Where a walnut desk's drawer bank meets its base there is a ledge: the base board stands 14 mm out in front of the bank. A moulding should sit on that ledge, against the bank's front, and turn the step into a period detail.

The bank is 234 wide. At both ends the moulding carries on round an outside corner, in pieces of the same section that meet it at 45 degrees. The lowest drawer slides out directly above, with its lower edge 16 above the ledge, and must never scrape, even when it droops a little. There is no load beyond a knock from a shoe. There are two banks in each desk, so 200 a year of this length.

The drawer limits the height. I stop at 14.5, so the drawer passes 1.5 clear. The depth is 15, which carries the nose 1 mm past the base board and hides the joint line under a small shadow.

From the top, the section has a 2 mm flat, an ogee of two 4 mm arcs, a 1.5 step and a round nose of 4 mm radius. The underside is flat for gluing to the ledge, and the flat back lies against the bank without glue.

It is walnut, to match. Since the pieces round the corners share the section, it is run in long lengths on the moulder and cut to size last. Both ends are mitred outwards, so the piece measures 234 at the back and 264 at the nose. Cutting each mitre on the saw from one moulded length also makes the profiles line up at the corners.

The part in CadQuery (millimetres):

```python
"""Front moulding."""

import cadquery as cq

TOP_W = 770
OVERHANG = 15
T = 16
KNEE_W = 272
CASE_W = TOP_W - 2 * OVERHANG
BANK_W = (CASE_W - KNEE_W) / 2
MOULD_W, MOULD_LAND, MOULD_R, MOULD_STEP = 15, 2, 4, 1.5
MOULD_H = T - 1.5  # the lowest drawers pass clear over it


def mitred(section, length, start, end):
    """A moulding along X. An end grows with Y (1), shrinks (-1) or is square (0)."""
    strip = section.extrude(length / 2 + MOULD_W, both=True)
    plan = (
        cq.Workplane("XY")
        .polyline([
            (-length / 2, 0),
            (length / 2, 0),
            (length / 2 + end * MOULD_W, MOULD_W),
            (-length / 2 - start * MOULD_W, MOULD_W),
        ])
        .close()
        .extrude(T)
    )
    return strip.intersect(plan)


def moulding_section():
    """Plinth moulding: an ogee, a step and a round nose."""
    r, ogee = MOULD_R, (MOULD_LAND + 2 * MOULD_R, MOULD_H - 2 * MOULD_R)
    step = ogee[1] - MOULD_STEP
    return (
        cq.Workplane("YZ")
        .moveTo(MOULD_W, step - r)
        .lineTo(MOULD_W, 0)
        .lineTo(0, 0)
        .lineTo(0, MOULD_H)
        .lineTo(MOULD_LAND, MOULD_H)
        .radiusArc((MOULD_LAND + r, MOULD_H - r), r)
        .radiusArc(ogee, -r)
        .lineTo(ogee[0], step)
        .lineTo(MOULD_W - r, step)
        .radiusArc((MOULD_W, step - r), r)
        .close()
    )


length = BANK_W
start = 1
end = 1

result = mitred(moulding_section(), length, start, end)
```
